- Clamps the face seal of a brake coupling head and carries the claw that hooks into the other head.
- Datum: seal axis Z, coupling face Z = 0; claw towards -X.
- Seal: 28.5 mm across, with a 32 mm flange that needs a clamping face at Z = -2.5. A body collar round it, 35.6 mm across, rises to Z = -5.
- Body seat Z = -7, M4 screws at (-24.4, ±8.9).
- Cover pivot at (26, 26): seat Z = -3, M4 pin with a 6 mm shoulder. The cover turns on the plate here.
- Claw: crest 14 ±0.2 mm below the face on a 39 mm radius, with a recess for a round bump 1.7 mm high, 11 mm radius.
- Coding stud: 4 mm shank at (-27.5, 0).
- Load: 550 N at the crest, away from the body.
- Road salt; 100,000 a year.

The load acts 14.6 mm outside the screws, so they see 550 x 14.6 = 8.0 N·m. I make the claw's root 35.6 mm wide. Less two 4.5 mm holes, a 2.5 mm sheet is stressed to about 290 MPa, which S355 carries with 1.2 in hand.

One sheet does every job. It domes up over the collar to clamp the flange, with its top level with the coupling face. It steps up to the pivot ear, and turns down into a trough whose outer side is the claw's crest. The trough spans 58 degrees and its ends rise as ramps, which draw the heads together as they twist. I sweep the crest 14.2 mm deep, because the recess takes the top off it and leaves about 14 mm on either side.

It is blanked, formed, trimmed and then pierced, so that forming does not pull the holes out of place. Tumbling and zinc plating follow.

The model, in CadQuery:

```python
"""Face plate."""

from math import atan2, copysign, cos, hypot, radians, sin, tan
import cadquery as cq

LOCK_R = 39
CLAW_DEPTH = 14
CLAW_HALF = 29
SEAL_D = 28.5
DIMPLE_H = 1.7
DIMPLE_R = 11.5
CREST_DEPTH = CLAW_DEPTH + 0.2  # the recess takes the top off the claw's crown, and leaves about CLAW_DEPTH on either side
CODE_AT = (-27.5, 0)
CODE_SHANK = 4
SEAT_Z = -7
LUG_Z = -3
PIVOT = (26, 26)
PILLAR_R = 6.5
FACE_SCREW_R = 26
FACE_SCREW_ANGLE = 20
FACE_T = 2.5
BEND = 2
PLATE_R = 24
JOGGLE = (23, 28)
FORM_R = 70
FORM_DEPTH = 25
DOME_R, DOME_SLOPE = 17, 60
CLAW_ROOT, CLAW_ROUND, CLAW_SLOPE, LIP_SLOPE, LIP_H, CROWN = (34, 35.6), 4, 55, 75, 4.8, 30


def polar(radius, angle, about=(0, 0)):
    return about[0] + radius * cos(radians(angle)), about[1] + radius * sin(radians(angle))


def run(height, angle):
    """How far a wall that leans by angle moves sideways over its height."""
    return abs(height) * tan(radians(angle))


JOGGLE_PLANE = cq.Plane(origin=(0, 0, 0), xDir=(1, 1, 0), normal=(1, -1, 0))
FACE_SCREWS = [polar(FACE_SCREW_R, 180 + side * FACE_SCREW_ANGLE) for side in (1, -1)]
REACH = hypot(*PIVOT)
FACE_HOLES = [((0, 0), SEAL_D + 0.3), (PIVOT, 4.5), (CODE_AT, CODE_SHANK + 0.1), *[(p, 4.5) for p in FACE_SCREWS]]
CLAW_X, CLAW_Z = polar(LOCK_R * cos(radians(CROWN)), CROWN, (-LOCK_R, CLAW_ROUND - CREST_DEPTH))
CLAW_DIR = (-run(1, CROWN), 0, 1)


def sector(inner, outer, start, end, bottom, top):
    middle = (start + end) / 2
    return (
        cq.Workplane("XY", origin=(0, 0, bottom))
        .moveTo(*polar(inner, start))
        .lineTo(*polar(outer, start))
        .threePointArc(polar(outer, middle), polar(outer, end))
        .lineTo(*polar(inner, end))
        .threePointArc(polar(inner, middle), polar(inner, start))
        .close()
        .extrude(top - bottom)
    )


def under(plane, points, radii, lift):
    """The region below a sheet's lower face (lift 0) or its upper face (lift = its thickness), with a bend at each point."""
    (x1, z1), (x2, z2) = points
    slope = atan2(z2 - z1, x2 - x1)
    shift = -lift * tan(slope / 2)
    x1, z1, x2, z2 = x1 + shift, z1 + lift, x2 + shift, z2 + lift
    # one bend grows by the thickness, the other shrinks by it
    t1 = (radii[0] - copysign(lift, slope)) * tan(abs(slope) / 2)
    t2 = (radii[1] + copysign(lift, slope)) * tan(abs(slope) / 2)
    return (
        cq.Workplane(plane)
        .moveTo(0, -FORM_DEPTH)
        .lineTo(0, z1)
        .lineTo(x1 - t1, z1)
        .tangentArcPoint((x1 + t1 * cos(slope), z1 + t1 * sin(slope)), relative=False)
        .lineTo(x2 - t2 * cos(slope), z2 - t2 * sin(slope))
        .tangentArcPoint((x2 + t2, z2), relative=False)
        .lineTo(FORM_R, z2)
        .lineTo(FORM_R, -FORM_DEPTH)
        .close()
    )


def pressed(form, thickness, outline, holes):
    """The sheet that lies on a form, trimmed to its outline and pierced."""
    plate = outline
    for (x, y), d in holes:
        plate = plate.cut(cq.Workplane("XY").moveTo(x, y).circle(d / 2).extrude(FORM_DEPTH, both=True))
    return plate.intersect(form(thickness)).cut(form(0))


def face_form(lift):
    """All below the face plate's lower or upper face: dome, joggled ear and crowned claw."""
    flat, wedge = SEAT_Z + lift, (140, 220)

    centre, radius = (-LOCK_R, CLAW_ROUND - CREST_DEPTH), CLAW_ROUND - lift
    lip = polar(radius, 270 - LIP_SLOPE, centre)
    root = polar(radius, 270 + CLAW_SLOPE, centre)
    trough = (
        cq.Workplane("XZ")
        .moveTo(*lip)
        .threePointArc(polar(radius, 270 + (CLAW_SLOPE - LIP_SLOPE) / 2, centre), root)
        .lineTo(*polar(18, CLAW_SLOPE, root))
        .lineTo(*polar(18, 180 - LIP_SLOPE, lip))
        .close()
        .revolve(360, (CLAW_X, CLAW_Z), (CLAW_X + CLAW_DIR[0], CLAW_Z + CLAW_DIR[2]))
        .rotate((CLAW_X, 0, CLAW_Z), (CLAW_X + CLAW_DIR[0], 0, CLAW_Z + CLAW_DIR[2]), 180)  # one unbroken face across the claw
    )
    claw = (
        sector(PLATE_R, FORM_R, *wedge, -FORM_DEPTH, flat)
        .union(sector(LOCK_R, FORM_R, *wedge, -FORM_DEPTH, lift))
        .cut(trough)
    )
    claw = claw.faces(">Z[1]").edges("<X").fillet(BEND + lift)
    # takes the other head's bump
    claw = claw.union(cq.Workplane("XY", origin=(-LOCK_R, 0, DIMPLE_H - CLAW_DEPTH - DIMPLE_R)).sphere(DIMPLE_R + lift))

    foot = DOME_R + run(SEAT_Z + FACE_T, 90 - DOME_SLOPE)
    dome = under("XZ", [(DOME_R, -FACE_T), (foot, SEAT_Z)], [BEND, 2 * BEND], lift).revolve(360, (0, 0), (0, 1))
    ear = under(JOGGLE_PLANE, [(JOGGLE[0], SEAT_Z), (JOGGLE[1], LUG_Z)], [2 * BEND, BEND], lift).extrude(FORM_R, both=True)
    return dome.union(ear).cut(sector(PLATE_R, FORM_R, *wedge, -FORM_DEPTH, 0)).union(claw)


def face_outline():
    depth = FORM_DEPTH - 1
    return (
        cq.Workplane("XY")
        .circle(PLATE_R)
        .extrude(depth, both=True)
        .union(sector(PLATE_R - 1, LOCK_R + 7, 180 - CLAW_HALF, 180 + CLAW_HALF, -depth, depth))
        .union(cq.Workplane("XY").center(-CLAW_ROOT[0] / 2, 0).rect(*CLAW_ROOT).extrude(depth, both=True))
        .union(
            cq.Workplane("XY")
            .center(PIVOT[0] / 2, PIVOT[1] / 2)
            .slot2D(REACH + 2 * PILLAR_R, 2 * PILLAR_R, 45)
            .extrude(depth, both=True)
        )
        .edges("|Z")
        .filter(lambda e: hypot(e.Center().x, e.Center().y) < REACH - 3 and abs(e.Center().y) > 1)
        .fillet(4)
    )


plate = pressed(face_form, FACE_T, face_outline(), FACE_HOLES)

# the lip's edge
lip_plane = cq.Plane(origin=(-LOCK_R - CLAW_ROUND, 0, LIP_H - CLAW_DEPTH), xDir=(0, 1, 0), normal=CLAW_DIR)
plate = plate.cut(cq.Workplane(lip_plane).rect(4 * FORM_R, 4 * FORM_R).extrude(2 * FORM_R))

result = plate
```
